One side of a vacuum oven's chamber needs an insulating layer that sheds no fibre, 600 a year, between its wall, at 235 °C, and a cabinet panel 78.5 mm further out with 3 mm felt pads. Measured from the chamber's mouth and axis, three hoops 30 mm wide stand 20 mm off the wall at 51, 211 and 371 mm and end 175.5 mm above and below; two heater plates, 120 x 290 mm, are centred at 131 and 291 mm, with strips at 320 °C that must be changeable from the side, each behind a loose block of the same insulation, 125 x 293 mm and 50 mm thick. Heater leads drop 21 mm off the wall, a thermal link's 42 mm ahead of and 38 mm behind the rear heater's middle; the chamber's flange reaches 8 mm behind the mouth and 17 mm off the wall, a trim recess reaches 4 mm behind the mouth and 199.5 mm out from the axis, cabinet flanges lie 213 mm above and below it, and the back insulation starts at 460 mm.

Strips at 320 °C rule out ordinary bonded wool, so this is bio-soluble silicate fibre board, 76 mm thick. It is routed, vacuumed and sealed all over with a silica coat, because cut faces would shed fibre.

Three grooves, 37 mm wide and 20 mm deep, end level with the hoops' tops, and the board hangs there. At the bottom they run 4 mm past the hoops, so that welding error or heat can't lift it off. The panel's pads, squeezed 0.5 mm, keep it from working outward.

Two windows of 126 x 294 mm go right through, 3 mm clear of each heater plate's sides, so a heater comes out with the board in place. The loose blocks fill the windows, and must be back in before the oven is heated. From each window a channel 28 mm deep leads the wires down. The front one is 30 mm wide, the rear one 104 mm, to take the link's leads as well.

A step 45 mm deep along the front edge clears the trim by 1 mm.

The model, in OpenSCAD:

```openscad
// Far insulation. It ends 1 mm short of the cabinet's flanges, above and below. Its rear channel is wider, for the link's leads.

$fn = 96;
eps = 0.01;

CAB_H = 553;
SIDE_FLANGE = 63.5;
BORE = 305;
DEPTH = 457;
WALL = 3;
HALF = BORE / 2 + WALL;
HOOP_XS = [51, 211, 371];
HOOP_W = 30;
HOOP_H = 20;
TRIM = 399;
WOOL = 76;
WOOL_X = -13;
WOOL_STEP = 12;
HEATER_ROOM = 28;
LEAD_CHANNEL = 30;
CUT_OUT_CHANNEL = 104;
TRIM_ROOM = TRIM / 2 + 1 - HALF;
BOARD_REACH = CAB_H / 2 - SIDE_FLANGE - 1;  // from the chamber's axis to just short of the cabinet's side flanges
HEATER_XS = [131, 291];
SPREADER_W = 120;
SPREADER_H = 290;
HOOP_ROOM = 4;  // the side insulation hangs on the hoops' tops; below them its grooves leave room for welding tolerance and heat
ACCESS_W = SPREADER_W + 6;  // a window through the side insulation at each heater
ACCESS_H = SPREADER_H + 4;
ACCESS_R = 9;

module rounded_rectangle(w, h, r) {
    offset(r = r) square([w - 2 * r, h - 2 * r], center = true);
}

// Extrudes a profile, drawn in x and z, from y0 to y1.
module along_y(y0, y1) {
    translate([0, y1, 0]) rotate([90, 0, 0]) linear_extrude(y1 - y0) children();
}

// A pocket in the board's inner face at each x, with its middle at height z.
module pockets(xs, z, w, h, r, depth) {
    along_y(HALF - eps, HALF + depth)
        for (x = xs) translate([x, z]) rounded_rectangle(w, h, r);
}

// Bio-soluble silicate fibre board, which bears the heaters' temperature.
// After routing it is vacuumed and sealed with a silica coat, so that no face sheds fibre or dust.
// It hangs on the hoops. The leads go down its two channels, and the heaters are changed through its windows.
module side_insulation(top) {
    difference() {
        translate([WOOL_X, HALF, -BOARD_REACH])
            cube([DEPTH + WALL - WOOL_X, WOOL, top + BOARD_REACH]);
        translate([WOOL_X - eps, HALF - eps, -BOARD_REACH - eps])
            cube([WOOL_STEP - WOOL_X + eps, TRIM_ROOM + eps, top + BOARD_REACH + 2 * eps]);
        // hoop grooves
        pockets(HOOP_XS, -HOOP_ROOM / 2, HOOP_W + 7, 2 * (HALF + HOOP_H) + HOOP_ROOM, 3.5, HOOP_H);
        // lead channels
        pockets(HEATER_XS, -HALF, LEAD_CHANNEL, 2 * WOOL, 7, HEATER_ROOM);
        // windows
        pockets(HEATER_XS, 0, ACCESS_W, ACCESS_H, ACCESS_R, WOOL + eps);
    }
}

difference() {
    side_insulation(BOARD_REACH);
    pockets([HEATER_XS[1]], -HALF, CUT_OUT_CHANNEL, 2 * WOOL, 7, HEATER_ROOM);
}
```
